This piece of a robot's palm carries the ring finger and folds up to 10° toward the palm side, so that the hand fits round objects. Its datum is the middle of a 24.6 mm free length on an M8 bolt, which leans 33° from the finger's direction, its upper end toward the index. The finger's 3 mm pin lies across the hand, 53.8 mm up, 3.8 mm toward the little finger and 2.5 mm behind, in a fork 8.6 mm wide. Two 0.8 mm lines, pulling up to 119 N, come from the palm's wall, 9.4 mm from the bolt's axis, and pass 5.8 mm before and behind that axis; they enter the finger 3 mm before and 4.2 mm behind the pin. Backward folding is stopped by the top rim of a hollow plate: the rim is 2 mm wide and lies 9 mm behind the bolt's axis, 12 mm above the datum, and below it the plate leaves at least 3 mm more room. A knuckle cover has two conical pegs, 3.4 mm wide, 11.5 mm below the pin and 4.2 mm either side. Yearly number: 50.

Both lines must cross the bolt without touching it, so the hinge is split into two 6 mm cheeks with a 12 mm window between them. In the window the lines clear the bolt by 5.8 − 4 − 0.4 = 1.4 mm with the palm flat, and their 5.8 mm lever works the fold both ways. At the full 10° the rear line comes to 5.1 mm from the axis and still clears by 5.1 − 4 − 0.4 = 0.7 mm.

I print the piece in ABS on its back, 18 mm thick, so the layers run along the finger's pull. Its back then lies flat on the rim that stops it. At 10° the back edge below the bolt swings 9 cos 10° + 9.1 sin 10° − 9 = 1.4 mm backward, into the plate's hollow. The bolt bore is redrilled to 8.2 mm and the pin bore to 3.2 mm.

On the palm side, the edge facing the palm's wall slopes back at 10°, or it would jam as the segment folds. At the top an 8 mm tongue fits the finger's fork with 0.3 mm a side. Its slot runs down to a ring that stands 1.2 mm toward the palm, which gives the closing line a longer lever. Two conical sockets take the knuckle cover's pegs.

The model, in FreeCAD:

```python
"""Ring segment, in the palm's coordinates: x toward the palm side, y toward the little finger, z toward the fingers. The brief's datum on the bolt lies at (0, 17.2, 51.2)."""

import math
import FreeCAD as App
import Part
from FreeCAD import Vector

PLAY = 0.3  # between printed faces that move
LEAD_IN = 0.4
BOLT_BORE = 8.2
CHANNEL_D = 1.8
CHANNEL_BEND = 12
LINER_SEAT = 4
EYE_D = 1.5
BENT_LIP = (4, 50)
SMALL_LIP = (1.5, 50)
PALM_T = 18
PALM_BEVEL = 1.5
PALM_CORNER = 2
CUP_AT, CUP_ANGLE, CUP_RANGE = (42, 13), 33, 10  # the diagonal hinge of ring and little finger
CUP_LUG = 9
CUP_KNUCKLE = 24
CUP_HALF = 9.1
WINDOW = 12
OVER_BOLT = 5.8
LINK_W = 16
LINK_R = 6.5
SHOULDER = 8
TONGUE_W, GROOVE_W, RING_R = 8, 2.4, 5.6
WAY_LIP = {1: BENT_LIP, -1: SMALL_LIP}  # closing and opening tendon
KNUCKLE_CAM, KNUCKLE_WAY_X = 1.2, {1: 3, -1: -4.2}  # a knuckle has the longest lever to bear, so its ring stands out toward the palm: an arm of 7.1
PIN_BORE = 3.2
KNUCKLE_X = LINK_R - PALM_T / 2
PEG_D = 3.6
PEG_H = 1.3
PEG_AT = (4.2, 11.5)
FINGER_Y, FINGER_Z = 21, 105


def turned(section, start, way):
    """The section, drawn on x and z, revolved about z and set at start along way."""
    shape = Part.Face(section).revolve(Vector(0, 0, 0), Vector(0, 0, 1), 360)
    shape.Placement = App.Placement(start, App.Rotation(Vector(0, 0, 1), way))
    return shape


def bore(start, way, d, depth, mouth=0.0, far=0.0):
    """A hole from start along way, with a 45 degree lead-in or countersink at its mouth and at its far end."""
    r = d / 2
    near = [(r + mouth, 0), (r, mouth)] if mouth else [(r, 0)]
    end = [(r, depth - far), (r + far, depth)] if far else [(r, depth)]
    section = Part.makePolygon([Vector(u, 0, w) for u, w in [(0, 0), *near, *end, (0, depth), (0, 0)]])
    return turned(section, start, way)


def fairlead(start, way, d, depth, mouth):
    """A hole for a tendon, belled out at its mouth by a lip of a radius and an angle."""
    radius, angle = mouth
    height = polar(radius, angle)[1]
    near = [Vector(d / 2 + radius - u, 0, height - w) for u, w in (polar(radius, a) for a in (angle, angle / 2, 0))]
    rest = Part.makePolygon([near[2], Vector(d / 2, 0, depth), Vector(0, 0, depth), Vector(0, 0, 0), near[0]])
    return turned(Part.Wire([Part.Arc(*near).toShape(), *rest.Edges]), start, way)


def slab(axis, outline, span):
    """The outline, on the other two axes in their order, drawn along one axis."""
    at = {"x": lambda u, v, w: Vector(w, u, v), "y": lambda u, v, w: Vector(u, w, v), "z": lambda u, v, w: Vector(u, v, w)}[axis]
    points = [at(u, v, span[0]) for u, v in outline]
    return Part.Face(Part.makePolygon(points + points[:1])).extrude(at(0, 0, span[1] - span[0]))


def box(x, y, z):
    return Part.makeBox(x[1] - x[0], y[1] - y[0], z[1] - z[0], Vector(x[0], y[0], z[0]))


def course(points, radius):
    """Ends of the straights of a line with rounded corners, each with its direction."""
    out = [(points[0], (points[1] - points[0]).normalize())]
    for a, b, c in zip(points, points[1:], points[2:]):
        u, v = (b - a).normalize(), (c - b).normalize()
        cut = min(max(radius * math.tan(u.getAngle(v) / 2), 0.5), (b - out[-1][0]).Length - 0.1, (c - b).Length * (0.95 if c is points[-1] else 0.5))
        out += [(b - u * cut, u), (b + v * cut, v)]
    return out + [(points[-1], (points[-1] - points[-2]).normalize())]


def bend(a, u, b, v):
    """The arc from a, heading along u, to b, heading along v."""
    rise = (b - a).Length / 2 * math.tan(u.getAngle(v) / 4)
    return Part.Arc(a, (a + b) * 0.5 + (u - v).normalize() * rise, b).toShape()


def channel(points, d):
    """A tendon's blind way through a piece, and its lead-in; it runs out 2 mm past its start. Printed lying, it has a gable toward +x."""
    marks = course(points, CHANNEL_BEND)
    mouth, way = marks[0]
    start = mouth - way * 2
    marks[0] = (start, way)
    edges = [bend(a, u, b, v) if k % 2 else Part.LineSegment(a, b).toShape() for k, ((a, u), (b, v)) in enumerate(zip(marks, marks[1:]))]
    r = d / 2
    x_dir = Vector(1, 0, 0)
    y_dir = way.cross(x_dir)
    eaves = [start + x_dir * u + y_dir * v for u, v in (polar(r, a) for a in (45, 180, 315))]
    gable = Part.makePolygon([eaves[2], start + x_dir * (r * math.sqrt(2)), eaves[0]])
    section = Part.Wire([Part.Arc(*eaves).toShape(), *gable.Edges])
    return [
        Part.Wire(edges).makePipeShell([section], True, False),
        Part.makeCone(r + LEAD_IN, r - LEAD_IN, 2 * LEAD_IN, mouth - way * 0.1, way),
    ]


def polar(r, degrees):
    return r * math.cos(math.radians(degrees)), r * math.sin(math.radians(degrees))


DOWN = Vector(0, 0, -1)


def tongue(cam):
    """A hinge's tongue about a pin along y, slotted down to the ring that the tendons run over; cam draws both out toward the pad."""
    def at(x, z):
        return Vector(x, -TONGUE_W / 2, z)

    def arc(*points):
        return Part.Arc(*[at(*p) for p in points]).toShape()

    def line(a, b):
        return Part.LineSegment(at(*a), at(*b)).toShape()

    def drawn(edges):
        return Part.Face(Part.Wire(edges)).extrude(Vector(0, TONGUE_W, 0))

    r = LINK_R
    foot = -math.sqrt(r ** 2 - (r - cam) ** 2)  # where the cam's round meets the straight side
    blade = drawn([
        line((-r, -SHOULDER), (-r, 0)),
        arc((-r, 0), polar(r, 135), (0, r)),
        line((0, r), (cam, r)),
        arc((cam, r), (cam + r, 0), (r, foot)),
        line((r, foot), (r, -SHOULDER)),
        line((r, -SHOULDER), (-r, -SHOULDER)),
    ])
    r = RING_R
    ring = drawn([
        arc((0, -r), (-r, 0), (0, r)),
        line((0, r), (cam, r)),
        arc((cam, r), (cam + r, 0), (cam, -r)),
        line((cam, -r), (0, -r)),
    ])
    groove = box((-9, 9), (-GROOVE_W / 2, GROOVE_W / 2), (-9, 9)).cut(ring)
    pin = bore(Vector(0, -TONGUE_W / 2, 0), Vector(0, 1, 0), PIN_BORE, TONGUE_W, 0.3, 0.3)
    return blade.cut(groove).cut(pin)


CUP = App.Placement(Vector(0, *CUP_AT), App.Rotation(Vector(1, 0, 0), CUP_ANGLE))  # z along the diagonal bolt from under its head, y toward the segments
CUP_START = CUP_LUG + CUP_KNUCKLE + 2 * PLAY
CUP_WALL = -CUP_HALF - PLAY
KNUCKLE = Vector(KNUCKLE_X, FINGER_Y, FINGER_Z)


def on_cup(along, across):
    at = CUP.multVec(Vector(0, across, along))
    return at.y, at.z


# the line by which a tendon crosses the hinge, from the palm's wall to the segment's
CROSSING = Vector(0, *on_cup(CUP_START + 8.5, CUP_WALL)), Vector(0, *on_cup(CUP_START + 14, 6.5))


def segment_way(side):
    a, b = CROSSING
    over = Vector(side * OVER_BOLT, 0, 0)
    end = KNUCKLE + Vector(KNUCKLE_WAY_X[side], 0, -SHOULDER - LINER_SEAT)
    return [b + over, b + (b - a).normalize() * 3 + over, Vector(end.x, 21, 88), end]


def post_top():
    """The two corners of a knuckle's post, from the thumb's side."""
    return [(FINGER_Y - LINK_W / 2, FINGER_Z - SHOULDER), (FINGER_Y + LINK_W / 2, FINGER_Z - SHOULDER)]


def palm_plate(outline, rounded):
    """A flat part of the palm with bevelled edges and a knuckle for its finger; so many corners are rounded, from the first on."""
    half = PALM_T / 2
    plate = slab("x", outline, (-half, half))
    corners = [Vector(0, *corner) for corner in outline[:rounded]]
    plate = plate.makeFillet(PALM_CORNER, [e for e in plate.Edges if any((e.CenterOfMass - c).Length < 0.01 for c in corners)])
    plate = plate.makeChamfer(PALM_BEVEL, [e for e in plate.Edges if e.CenterOfMass.x > half - 0.01])
    plate = plate.cut(slab("y", [(LINK_R, -SHOULDER), (LINK_R, 0), (20, 0), (20, -SHOULDER - 40)], (-11.5, 12.5)).translated(KNUCKLE))
    plate = plate.fuse(tongue(KNUCKLE_CAM).translated(KNUCKLE)).removeSplitter()
    for side in (-1, 1):
        plate = plate.cut(bore(KNUCKLE + Vector(-LINK_R, side * PEG_AT[0], -PEG_AT[1]), Vector(1, 0, 0), PEG_D - 2 * PEG_H, PEG_H + 0.3, PEG_H))
        plate = plate.cut(fairlead(KNUCKLE + Vector(KNUCKLE_WAY_X[side], 0, -SHOULDER), DOWN, EYE_D, LINER_SEAT + 0.5, WAY_LIP[side]))
    return plate


start, half = CUP_START, PALM_T / 2
outline = [
    on_cup(start, -CUP_HALF),
    on_cup(start + CUP_KNUCKLE, -CUP_HALF),
    on_cup(start + CUP_KNUCKLE, 9.3),
    (12.8, 76),
    *post_top(),
    (33.3, 72),
    on_cup(start, 11.5),
]
lean = math.tan(math.radians(CUP_RANGE))

part = palm_plate(outline, 2)
relief = slab("z", [(1.4, -CUP_HALF), (half + 1, -CUP_HALF + (half - 0.4) * lean), (half + 1, -12), (1.4, -12)], (start - 1, start + CUP_KNUCKLE + 1))
part = part.cut(relief.transformed(CUP.toMatrix()))
window = box((-12, 12), (-12, 6.5), (start + (CUP_KNUCKLE - WINDOW) / 2, start + (CUP_KNUCKLE + WINDOW) / 2))
part = part.cut(window.transformed(CUP.toMatrix()))
for z in (start, start + (CUP_KNUCKLE + WINDOW) / 2):
    part = part.cut(bore(CUP.multVec(Vector(0, 0, z)), CUP.Rotation.multVec(Vector(0, 0, 1)), BOLT_BORE, (CUP_KNUCKLE - WINDOW) / 2, LEAD_IN, LEAD_IN))
for side in (-1, 1):
    for tool in channel(segment_way(side), CHANNEL_D):
        part = part.cut(tool)

result = part.removeSplitter()
Part.show(result)
```
